Spent air leaves an air tool at the foot of its grip, up to 430 litres a minute. This part connects the grip to the silencer. Zero is the foot's face, and distances run downwards in mm.

The grip has an M16×1 internal thread, 9 deep, in a port 12 deep. Two air drillings, 6.5 and 5, open at the port's top and must stay clear. The flat face round the port is 22 across.

Below hangs an aluminium cup with a plain 12.555 spigot, 7 long, and a 10.5 bore. Above the spigot lies a loose mesh disc, 12 × 1, which must be trapped across the airflow. The cup's shoulder rests on your lower face, and it must not shake loose.

The part is screwed in and out with a spanner and gets knocked when the tool is put down. The air is damp and oily. 4,000 a year.

A spanner has to turn it, so I start from 17 mm hexagon bar and turn the rest. Free-cutting steel suits a small threaded part like this, and blackening with the tool's oil keeps rust down.

The hexagon is 5 mm high. Its corners measure 19.6 mm, inside the 22 mm face. The threaded spigot goes 7 mm into the grip, which leaves 5 mm of open port above it where the two drillings meet. A 2 mm relief under the hexagon lets it pull down flat.

From below, a 12.5 mm bore runs 8 mm deep: 7 for the cup's spigot and 1 for the mesh. The spigot is 0.055 mm larger, so the cup presses in and holds without a thread. Above that the bore narrows to 10.5 mm, and this step traps the disc. The wall at the relief is only 1 mm, the thinnest place.

CAD program (FreeCAD, mm):

```python
"""Muffler base."""

import math
import FreeCAD as App
import Part
from FreeCAD import Vector

MUFFLER_AF = 17
MUFFLER_HEX = 5
MUFFLER_THREAD_D = 16
MUFFLER_SPIGOT = 7
MUFFLER_BORE = 10.5
CUP_SEAT_D = 12.5
CUP_SEAT = 7
ELEMENT_T = 1
Z_ELEMENT = MUFFLER_HEX - CUP_SEAT - ELEMENT_T


def rod(d, start, end):
    return Part.makeCylinder(d / 2, end - start, Vector(0, 0, start))


def hexagon(across_flats, start, end):
    radius = across_flats / 2 / math.cos(math.radians(30))
    points = [
        Vector(radius * math.cos(math.radians(60 * i)), radius * math.sin(math.radians(60 * i)), start)
        for i in range(6)
    ]
    face = Part.Face(Part.makePolygon(points + points[:1]))
    return face.extrude(Vector(0, 0, end - start))


MUFFLER_EDGE = 0.7
MUFFLER_RELIEF = (MUFFLER_THREAD_D - 1.5, -2, 0)

lead_in = Part.makeCone(
    MUFFLER_THREAD_D / 2 - MUFFLER_EDGE,
    MUFFLER_THREAD_D / 2,
    MUFFLER_EDGE,
    Vector(0, 0, -MUFFLER_SPIGOT),
)
thread = rod(MUFFLER_THREAD_D, -MUFFLER_SPIGOT + MUFFLER_EDGE, MUFFLER_RELIEF[1])
relief = rod(*MUFFLER_RELIEF)

base = hexagon(MUFFLER_AF, 0, MUFFLER_HEX)
base = base.multiFuse([relief, thread, lead_in]).removeSplitter()
base = base.cut(rod(MUFFLER_BORE, -MUFFLER_SPIGOT - 1, MUFFLER_HEX + 1))
base = base.cut(rod(CUP_SEAT_D, Z_ELEMENT, MUFFLER_HEX + 1))

result = base.removeSplitter()
Part.show(result)
```
